The horn of a micro servo (21-tooth spline, 4.8 mm across, 2 mm self-tapping screw) is turned by this gear with 0.157 N m at stall, under a 16 N side pull and a 50 N push at its top. From its underside at z = 0, a 7-tooth pinion (module 0.4, 20 degrees, shift +0.5, 3.88 over the tips) drives it from the +x side, on 6.0 mm centres, over z = -0.2 to 4.15; it fixes to a 1.4 mm sensor shaft ending at z = 3.4, with a flat 0.4 from the axis, facing +x at mid-travel and starting at z = 0.8, and runs in a fixed sleeve, 5.0 inside and 6.9 outside, from z = 4.05 to 6.2, where the horn's space begins. Lugs outside the sleeve, 24 to 52 degrees either side of +x, z = 4.1 to 5.1, must stop it 92 degrees each way; the housing wall is at radius 4.95, a thrust face below takes the push at z = -0.05, and 500,000 are made a year.

Wheel, journal, stops and spline share one axis and one torque, so they are one acetal moulding, parted on top of the wheel.

The wheel has 23 teeth and a 4.0 mm face. The tooth force is 157 / 4.6 = 34 N, for which I estimate 61 MPa at the roots against a yield of 65. A 2.0 mm deep recess under the web thins the thick section.

The journal is 4.9 mm, with 0.1 of play in the sleeve. Two nubs pass outside the sleeve, between radius 3.55 and 4.75, and start 144 degrees from +x, so each meets its lug after 92.

The shaft's bore is 0.04 mm tight. It is round up to z = 1.2, so the shaft is gripped below its flat, and D-shaped from there to a floor at 3.4 that stops on the shaft's end. The spline ends at z = 9.6, rounded to lead the horn on, with a 1.7 mm hole 4.8 deep for the screw.

The part in CadQuery (millimetres):

```python
"""Output gear. Origin: under the wheel. The height constants count from the servo's underside, 20.7 lower."""

import cadquery as cq
from math import acos, cos, pi, radians, sin, sqrt, tan

WALL = 1.1
EDGE_R = 0.3
TOP_SEAM = 16.0
TOWER_TOP = 26.9
FIT, LEAD_IN = 0.1, 0.2  # play a side between case parts, and the chamfer at mouths
PRESSURE_ANGLE = 20
THINNING, ROOT_CLEARANCE, WHEEL_ROOT = 0.05, 0.2, 0.85  # in modules

# contact ratio 1.20 as drawn, and 1.03 with the centres 0.07 wide
MODULE, PINION_TEETH, WHEEL_TEETH = 0.4, 7, 23
WHEEL_SHIFT = -0.5
PINION_D, WHEEL_D = 3.88, 9.56
TIP_R = WHEEL_D / 2
ROOT_R = MODULE * ((PINION_TEETH + WHEEL_TEETH) / 2 - ROOT_CLEARANCE) - PINION_D / 2
WHEEL_GAP = 0.2
GEAR_1_FACE, GEAR_2_FACE, GEAR_3_FACE = 0.9, 1.0, 2.0
OUTPUT_FACE = 4.0
GEAR_1_Z = TOP_SEAM + WHEEL_GAP
GEAR_2_Z = GEAR_1_Z + GEAR_1_FACE + WHEEL_GAP
GEAR_3_Z = GEAR_2_Z + GEAR_2_FACE + WHEEL_GAP
OUTPUT_Z = GEAR_3_Z + GEAR_3_FACE + WHEEL_GAP
WHEEL_TOP = OUTPUT_Z + OUTPUT_FACE
GEAR_HUB_R = 1.8
GEAR_RIM = 1.0
OUTPUT_TOP = 30.3
JOURNAL_D, SLEEVE_D = 4.9, 6.9  # the journal runs in the fixed sleeve, over 1.95 of length
SPLINE_D, SPLINE_ROOT_D, SPLINE_TEETH, SPLINE_END_R = 4.8, 4.35, 21, 0.5
HORN_HOLE_D = 1.7
HORN_HOLE_DEPTH = 4.8
TRAVEL = 92
LUG_TO = 52
NUB_ANGLE, NUB_R = 28, 4.75  # at stall a nub bears on its lug with 38 N, 35 MPa
POT_SHAFT_D, POT_FLAT, POT_FLAT_Z, POT_SHAFT_TOP = 1.4, 0.4, 21.5, 24.1  # the flat from the axis, and its start
POT_PRESS, SHAFT_ROOM = 0.04, 0.4  # the output gear's bore is this tight on the round and at the flat, and this far clear of the flat's step


def polar(r, angle):
    return r * cos(angle), r * sin(angle)


def sector(inner, outer, start, end):
    start, end = radians(start), radians(end)
    middle = (start + end) / 2
    return (
        cq.Workplane("XY", origin=(0, 0, OUTPUT_FACE))
        .moveTo(*polar(inner, start))
        .lineTo(*polar(outer, start))
        .threePointArc(polar(outer, middle), polar(outer, end))
        .lineTo(*polar(inner, end))
        .threePointArc(polar(inner, middle), polar(inner, start))
        .close()
    )


def gear_plan():
    """Involute teeth. The wheel has a gap on +x, and its teeth flare into parabolic roots."""
    alpha, pitch = radians(PRESSURE_ANGLE), 2 * pi / WHEEL_TEETH
    base = MODULE * WHEEL_TEETH / 2 * cos(alpha)
    at_base = (pi / 2 + 2 * WHEEL_SHIFT * tan(alpha) - THINNING) / WHEEL_TEETH + tan(alpha) - alpha
    foot = max(base, ROOT_R + WHEEL_ROOT * MODULE)
    radii = [foot + (TIP_R - foot) * (k / 4) ** 1.5 for k in range(5)]
    flank = [(r, at_base - tan(acos(base / r)) + acos(base / r)) for r in radii]
    plan = cq.Workplane("XY").moveTo(*polar(foot, pitch / 2 - flank[0][1]))
    for n in range(WHEEL_TEETH):
        middle = pitch * (n + 0.5)
        rising = [polar(r, middle - half) for r, half in flank]
        falling = [polar(r, middle + half) for r, half in reversed(flank)]
        root_curve = [polar(ROOT_R, middle + pitch / 2), polar(foot, middle + pitch - flank[0][1])]
        plan = (
            plan.spline(rising[1:], includeCurrent=True)
            .threePointArc(polar(TIP_R, middle), falling[0])
            .spline(falling[1:], includeCurrent=True)
            .spline(root_curve, includeCurrent=True)
        )
    return plan.close()


journal_top, top = TOWER_TOP - OUTPUT_Z, OUTPUT_TOP - OUTPUT_Z

# The ring that is cored out of the wheel's underside, between hub and rim
web_recess = (
    cq.Workplane("XY")
    .circle(ROOT_R - GEAR_RIM)
    .circle(GEAR_HUB_R)
    .extrude(OUTPUT_FACE / 2)
    .faces(">Z")
    .edges()
    .fillet(EDGE_R)
)
gear = gear_plan().extrude(OUTPUT_FACE).cut(web_recess)

# The journal, and two stop nubs that pass outside the fixed sleeve
journal = cq.Workplane("XY", origin=(0, 0, OUTPUT_FACE)).circle(JOURNAL_D / 2).extrude(journal_top - OUTPUT_FACE)
gear = gear.union(journal).edges(cq.selectors.NearestToPointSelector((0, 0, OUTPUT_FACE))).fillet(LEAD_IN)
face = LUG_TO + TRAVEL
nub = sector(SLEEVE_D / 2 + FIT, NUB_R, face, face + NUB_ANGLE).extrude(TOWER_TOP - WALL - FIT - WHEEL_TOP)
gear = gear.union(nub).union(nub.mirror("XZ"))

# Spline, its end rounded as a lead-in for the horn
step = 2 * pi / SPLINE_TEETH
corners = ((SPLINE_ROOT_D, -0.42), (SPLINE_D, -0.12), (SPLINE_D, 0.12), (SPLINE_ROOT_D, 0.42))
rounded = (
    cq.Workplane("XY", origin=(0, 0, journal_top))
    .circle(SPLINE_D / 2 + FIT / 2)
    .extrude(top - journal_top)
    .faces(">Z")
    .edges()
    .fillet(SPLINE_END_R)
)
spline = (
    cq.Workplane("XY", origin=(0, 0, journal_top))
    .polyline([polar(d / 2, step * (n + part)) for n in range(SPLINE_TEETH) for d, part in corners])
    .close()
    .extrude(top - journal_top)
    .intersect(rounded)
)
gear = (
    gear.union(spline)
    .faces(">Z")
    .workplane()
    .cskHole(HORN_HOLE_D, HORN_HOLE_D + 2 * LEAD_IN, 90, HORN_HOLE_DEPTH)
)

# A press fit on the potentiometer shaft: round at the mouth, where the shaft is bent most, then keyed on its flat.
# The bore's floor stops on the shaft's end, which leaves 0.05 of float over the thrust face below
bore_d, flat = POT_SHAFT_D - POT_PRESS, POT_FLAT - POT_PRESS
gear = (
    gear.faces("<Z")
    .workplane()
    .cskHole(bore_d, bore_d + 2 * LEAD_IN, 90, POT_FLAT_Z + SHAFT_ROOM - OUTPUT_Z)
)
half_flat = sqrt((bore_d / 2) ** 2 - flat**2)
shaft_flat = (
    cq.Workplane("XY")
    .moveTo(flat, half_flat)
    .threePointArc((-bore_d / 2, 0), (flat, -half_flat))
    .close()
    .extrude(POT_SHAFT_TOP - OUTPUT_Z)
)

result = gear.cut(shaft_flat)
```
